Wires run through the hollow shaft of a camera's pan joint and must not be wrung. Design the fixed half of its end stop, to allow 170° either way from the middle.

The moving half is a hardened dowel, 2 mm thick, circling 13 mm from the axis. The fixed carrier ends in a round crown, 17.95 mm outside, cut across by a 4 mm wide slot. With the joint in the middle, the dowel stands in line with this slot. Your piece goes over the crown, is bonded there, and must be unable to turn.

There is 1.7 mm between the carrier's seat and the moving hub. A magnet ring, 31.8 mm across inside its magnets, has to pass over your piece during assembly. Inside the crown, keep clear of everything within 14 mm diameter. The motor can push with 0.25 N·m. 300 a year.

With 1.7 mm of height, the stop has to be a thin plate. I use 1 mm 7075-T6, laser-cut, which leaves 0.7 mm below the hub. Its 31 mm outside lets the magnet ring pass with 0.4 mm all round.

The dowel runs in an arc slot on a 13 mm radius. The slot is 2.6 mm wide, so the dowel touches only at the ends. The 0.3 mm of play adds about 1.3° at each end of the 170°.

What stops the dowel is the bridge left between the slot's ends, about 1.9 mm wide. The motor's push there is 0.25 / 0.013 = 19 N, or 19 / 1.9 = 10 MPa in shear. Hitting the stop at speed will give more, which is why I choose the stronger alloy.

An 18.3 mm bore fits over the crown. Two tabs, 3.8 mm wide, reach into its 4 mm slot and take the torque, so the bond only holds the disc down. The tabs fit half a turn round as well, and the bridge would then block the middle of the travel and let the wires be wrung. The crown doesn't show which way is right, but the motor's three pins do: they stick out of the carrier's back on the side opposite the dowel's middle position. So the disc is bonded with its bridge over these pins, and this is checked before the hub goes on.

The part in build123d (millimetres):

```python
"""Pan stop disc."""

from build123d import *

UP = (0, 0, 1)
PAN_RANGE = (-170, 170)
STOP_DISC_D = 31
STOP_DISC_T = 1
STOP_R = 13
STOP_SLOT = 2.6
STOP_KEY = 4
BEARING_D = 15
STATOR_BORE = 18


def flat(sketch, thickness):
    with BuildPart() as p:
        extrude(sketch, thickness, dir=UP)
    return p.part


def pierce(d, at=((0, 0),)):
    with Locations(*[tuple(p) for p in at]):
        Circle(d / 2, mode=Mode.SUBTRACT)


def arc_slot(centre, r, start, sweep, width):
    SlotArc(Edge.make_three_point_arc(*[Vector(*centre) + Vector(r, 0).rotate(Axis.Z, start + share * sweep) for share in (0, 0.5, 1)]), width, mode=Mode.SUBTRACT)


limits = PAN_RANGE

with BuildSketch() as s:
    Circle(STOP_DISC_D / 2)
    pierce(STATOR_BORE + 0.3)
    Rectangle(STATOR_BORE + 2, STOP_KEY - 0.2)
    pierce(BEARING_D - 0.5)
    arc_slot((0, 0), STOP_R, limits[0], limits[1] - limits[0], STOP_SLOT)  # the bridge between its ends, at -x, is bonded over the motor's pins

result = flat(s.sketch, STOP_DISC_T)
```
